Backbone of a cable-climbing robot's body; 60 a year, outdoors, dry. Millimetres from its centre, X across, Y along; "±(x,y)" means the point and its half-turn. Units lie flat on both faces.

Room: side frames' inner faces X ±88.5 for Y ±125; covers X ±92.5 to Y ±149.5, narrowing to ±57.4 at ±229.5.

M4, below: drives ±(54,-159), ±(54,-110.5), ±(-55.5,-156), ±(-55.5,-110.5); frame mounts (±80.5,±30), (±80.5,±90); wheel bracket (-2.5,29), (-2.5,47). M4, above: pillars (±42,-60), (±42,14), (±66,±151).

M3, above: boards (±50,78), (±50,150), (±6,163), (±48,163), (±6,211), (±48,211); resistors (-57,-103), (-37,-85), (37,-103), (57,-85); tunnel (±39,-214), (±39,60); socket (±17,66); covers (±80,±168), (±54,±225), (±69,±95). M3, below: cameras ±(52,-57), ±(64,-57), (±5,-60); spring (8,8).

Glands: M12 ±(66.5,136), M20 ±(59,-36). Catch M8 (0,-219). Socket 12 mm (64,178).

Rollers at Y ±195 push up 520 N each; the mounts hold down.

One flat plate can carry all of this, so I cut it by laser from 5 mm 6061-T6 and drill every hole in one jig. The rollers bend it most at the outer mount bolts: 520 N × 105 mm over about 163 × 5 mm of net section gives 80 MPa, about a third of what the alloy yields at.

The long sides are notched to X ±88.4 over Y ±126.5, which lets the side frames lie inside the covers' line. Beyond them the plate widens to ±92.2, then tapers with the covers to ±57 at Y ±229.

Units must lie flat, so the M4 holes are countersunk: from above for what hangs below, and from below for the pillars. The two M3 holes at (±5,-60) are sunk from above as well. Boards, resistors, tunnel and its socket screw into M3 threads in the plate. Glands and catch have their own threads. The outline has a 0.4 mm chamfer on both faces.

The part in CadQuery (millimetres):

```python
"""Chassis."""

import cadquery as cq

UPPER_Y = 195
CHEEK_X = 49.5  # inner faces of the brackets and arms
SEAM = 0.3
WALL = 2.5
BAND_X = 95
COVER_BOSSES = [(s * x, -y) for s in (-1, 1) for x, y in ((80, 168), (54, 225))]
PANEL_FEET = [(69, y) for y in (-95, 95)]
FRAME_T = 4
FRAME_X = BAND_X - WALL
LEG_Y, LEG_W = 105, 40
CHASSIS_T = 5
CHASSIS_CHAMFER = 0.4
CHASSIS_CORNERS = [(x, LEG_Y + LEG_W / 2 + 1.5) for x in (FRAME_X - FRAME_T - 0.1, FRAME_X - SEAM)] + [(FRAME_X - SEAM, 149), (57, 229)]  # notched for the frames
MOUNT, MOUNT_BOLT_Y = (16, 240, 14), (-90, -30, 30, 90)
MOUNT_X = FRAME_X - FRAME_T - MOUNT[0] / 2
PILLARS = [(s * x, y) for s in (-1, 1) for x, y in ((42, -60), (42, 14), (66, -151), (66, 151))]
BATTERY_Y = 60
PLUNGER_Y = -219
SOCKET, SOCKET_SCREW_X = (44, 12, 20), 17
TUNNEL_Y = (-222, BATTERY_Y + 8)
TUNNEL_TAB, TUNNEL_SCREW_X = (15, 16), 39
TUNNEL_TAB_Y = (TUNNEL_Y[0] + TUNNEL_TAB[1] / 2, TUNNEL_Y[1] - TUNNEL_TAB[1] / 2)
MOTOR_LEAD_X = 66.5
GLANDS = [(-MOTOR_LEAD_X, -136), (MOTOR_LEAD_X, 136)]  # M12, over the brakes; the motors' leads go through before their contacts are clicked into the plugs
SPLIT_GLANDS = [(59, -36), (-59, 36)]  # M20, closed round leads that have their plugs on
CARRIAGE_SOCKET, CARRIAGE_SOCKET_HOLE = (64, 178), 12.2
BOARD_EDGE = 4
CONTROL_BOARD, CONTROL_AT = (108, 80), (0, 114)
DRIVER_BOARD, DRIVERS_AT = (50, 56), [(-27, 187), (27, 187)]
RESISTOR_HOLES = [(-10, -9), (10, 9)]
RESISTORS_AT = [(-47, -94), (47, -94)]
HOUSING_BOLT_X, HOUSING_BOLT_U, BRACKET_BOLT_U = 54, (36, 84.5), (39, 84.5)
BRACKET_T = 12
CAMERA = (20, 20, 10)
CAMERA_HOLES = 10
UPPER_CAMERA_Y = -80
CROWN_CAMERA_Y = -60
CAMERA_FLANGE = 18
CAMERA_BRACKET_SCREWS = [(x, CAMERA[1] / 2 + CAMERA_FLANGE - 5) for x in (52, 64)]
WHEEL_PIVOT = (38, 294)
WHEEL_ARM_X = 5
WHEEL_BRACKET, WHEEL_BOLT_Y = (14, 28, 23), 9
WHEEL_SEAT = (8, 286)
ARM_T = 6
PIVOT_GAP = 0.5
CLEARANCE = {3: 3.4, 4: 4.5, 5: 5.5, 6: 6.6}
SINK = {3: 6.72, 4: 8.96}  # countersunk heads


def pairs(points):
    """Each point, and its mirror image in the first coordinate."""
    return [(s * p[0], *p[1:]) for p in points for s in (-1, 1)]


def fours(x, y):
    return [(sx * x, sy * y) for sx in (-1, 1) for sy in (-1, 1)]


def mirrored(half):
    """A closed outline from its right half."""
    return list(half) + [(-p[0], *p[1:]) for p in reversed(half) if p[0]]


def both_ends(points):
    """Points of the front half, and the same turned round for the rear."""
    return [(s * x, s * y) for s in (1, -1) for x, y in points]


def board_holes(size, centre=(0, 0)):
    return [(centre[0] + x, centre[1] + y) for x, y in fours(size[0] / 2 - BOARD_EDGE, size[1] / 2 - BOARD_EDGE)]


DRIVE_BOLTS = both_ends([(HOUSING_BOLT_X, u - UPPER_Y) for u in HOUSING_BOLT_U] + [(-CHEEK_X - BRACKET_T / 2, u - UPPER_Y) for u in BRACKET_BOLT_U])
MOUNT_BOLTS = both_ends([(MOUNT_X, y) for y in MOUNT_BOLT_Y])
WHEEL_BRACKET_X = WHEEL_ARM_X - PIVOT_GAP - WHEEL_BRACKET[0] / 2
WHEEL_BOLTS = [(WHEEL_BRACKET_X, WHEEL_PIVOT[0] + s * WHEEL_BOLT_Y) for s in (-1, 1)]
WHEEL_SPRING_AT = (WHEEL_ARM_X + ARM_T / 2, WHEEL_SEAT[0])
DRIVER_SCREWS = [hole for centre in DRIVERS_AT for hole in board_holes(DRIVER_BOARD, centre)]
BOARD_SCREWS = board_holes(CONTROL_BOARD, CONTROL_AT) + DRIVER_SCREWS
RESISTOR_SCREWS = [(x + dx, y + dy) for x, y in RESISTORS_AT for dx, dy in RESISTOR_HOLES]
TUNNEL_SCREWS = pairs([(TUNNEL_SCREW_X, y) for y in TUNNEL_TAB_Y])
SOCKET_SCREWS = pairs([(SOCKET_SCREW_X, BATTERY_Y + SOCKET[1] / 2)])
BRACKET_SCREWS = both_ends([(x, UPPER_CAMERA_Y + y) for x, y in CAMERA_BRACKET_SCREWS])
CROWN_SCREWS = pairs([(CAMERA_HOLES / 2, CROWN_CAMERA_Y)])
CHASSIS_M3 = BOARD_SCREWS + RESISTOR_SCREWS + TUNNEL_SCREWS + SOCKET_SCREWS + BRACKET_SCREWS + [WHEEL_SPRING_AT]
COVER_SCREWS, PANEL_SCREWS = both_ends(COVER_BOSSES), both_ends(PANEL_FEET)


def from_quarter(corners):
    """An outline from the corners of one quarter."""
    return mirrored([(x, -y) for x, y in reversed(corners)] + list(corners))


chassis = (
    cq.Workplane("XY")
    .polyline(from_quarter(CHASSIS_CORNERS))
    .close()
    .extrude(CHASSIS_T)
    .edges("|Z")
    .fillet(1.5)
    .faces("|Z")
    .edges()
    .chamfer(CHASSIS_CHAMFER)
)
chassis = (
    chassis.faces(">Z")
    .workplane(origin=(0, 0, 0))
    .pushPoints(CHASSIS_M3)
    .hole(3)
    .pushPoints(COVER_SCREWS + PANEL_SCREWS)
    .hole(CLEARANCE[3])
    .pushPoints(GLANDS)
    .hole(12)
    .pushPoints(SPLIT_GLANDS)
    .hole(20)
    .pushPoints([(0, PLUNGER_Y)])
    .hole(8)
    .pushPoints([CARRIAGE_SOCKET])
    .hole(CARRIAGE_SOCKET_HOLE)
    .pushPoints(DRIVE_BOLTS + MOUNT_BOLTS + WHEEL_BOLTS)
    .cskHole(CLEARANCE[4], SINK[4], 90)
    .pushPoints(CROWN_SCREWS)
    .cskHole(CLEARANCE[3], SINK[3], 90)
)
# the pillars' screws are sunk from below, where the workplane's y is reversed
chassis = (
    chassis.faces("<Z")
    .workplane(origin=(0, 0, 0))
    .pushPoints([(x, -y) for x, y in PILLARS])
    .cskHole(CLEARANCE[4], SINK[4], 90)
)

result = chassis
```
